Where the cable conduit arches over the robot's elbow, it needs a holder standing off the forearm. Please design the bracket between the two.

On the forearm there is a round machined pad, 56 mm across, with two M6 threads 30 mm apart. Take the point midway between them as datum. The holder's seat must be a flat face square to the pad, parallel to the line of the two threads and 35 mm to one side of it, facing away. The holder's middle sits 125 mm above the pad. It has two 6.6 mm holes, 46 mm apart, one above the other, and a foot 6 mm thick and 24 mm wide. It carries the conduit square to the pad, with its middle 43 mm in front of the seat.

The conduit flexes with every cycle and may snag: allow 200 N at the holder in any direction. Nobody can get a spanner behind the seat once the conduit is in. Indoors, dusty, 300 a year.

Two flat faces at a right angle make this a one-bend part: S355 sheet, laser-cut, bent, tapped and zinc-plated.

The sheet is 6 mm thick and 50 mm wide. A snag pulls at the conduit, 125 mm above the pad and 43 mm in front of the seat. In the worst direction its 200 N put 27 N m into the bend, where the section modulus is 50 × 6²/6 = 300 mm³, and 29 N m into the foot at its screws. That is 90 MPa in the bend, or 131 across the two holes in the foot, low enough for a snag now and then; the daily flexing is far lighter. The thickness also gives an M6 thread six turns, so the holder screws straight into the upright and needs no nuts behind it.

The foot is 49 mm long, with two 6.6 mm holes 35 mm from the seat face. The bend has an inner radius of 10 mm and ends 16 mm from that face, so the screw heads sit on flat metal. The upright is 162 mm high, which leaves 14 mm beyond the upper holder thread.

The part in CadQuery (millimetres):

```python
"""Ring bracket. z points away from the pad, whose face is z = 0. The seat is the face x = 0 and looks along -x; the datum between the two threads lies at (35, 0, 0)."""

import cadquery as cq

CLEAR = {2.5: 2.7, 3: 3.2, 4: 4.5, 5: 5.5, 6: 6.6, 8: 9, 10: 11, 12: 13.5, 16: 17.5, 24: 26}
SHEET = 6
SHEET_BEND = 10

foot_at, foot_pitch = 29, 30
holder_at, holder_pitch = 125, 46
wide = 50

foot = SHEET + foot_at + 14
high = holder_at + holder_pitch / 2 + 14
bend = SHEET + SHEET_BEND

# Bent sheet
bracket = (
    cq.Workplane("XZ")
    .moveTo(foot, 0)
    .lineTo(bend, 0)
    .tangentArcPoint((0, bend), relative=False)
    .lineTo(0, high)
    .lineTo(SHEET, high)
    .lineTo(SHEET, bend)
    .tangentArcPoint((bend, SHEET), relative=False)
    .lineTo(foot, SHEET)
    .close()
    .extrude(wide / 2, both=True)
)

# Clearance holes in the foot
bracket = (
    bracket.copyWorkplane(cq.Workplane("XY", origin=(SHEET + foot_at, 0, SHEET)))
    .pushPoints([(0, -foot_pitch / 2), (0, foot_pitch / 2)])
    .hole(CLEAR[6], SHEET)
)

# Threads for the holder, tapped through
result = (
    bracket.copyWorkplane(cq.Workplane("YZ", origin=(SHEET, 0, holder_at)))
    .pushPoints([(0, -holder_pitch / 2), (0, holder_pitch / 2)])
    .hole(6, SHEET)
)
```
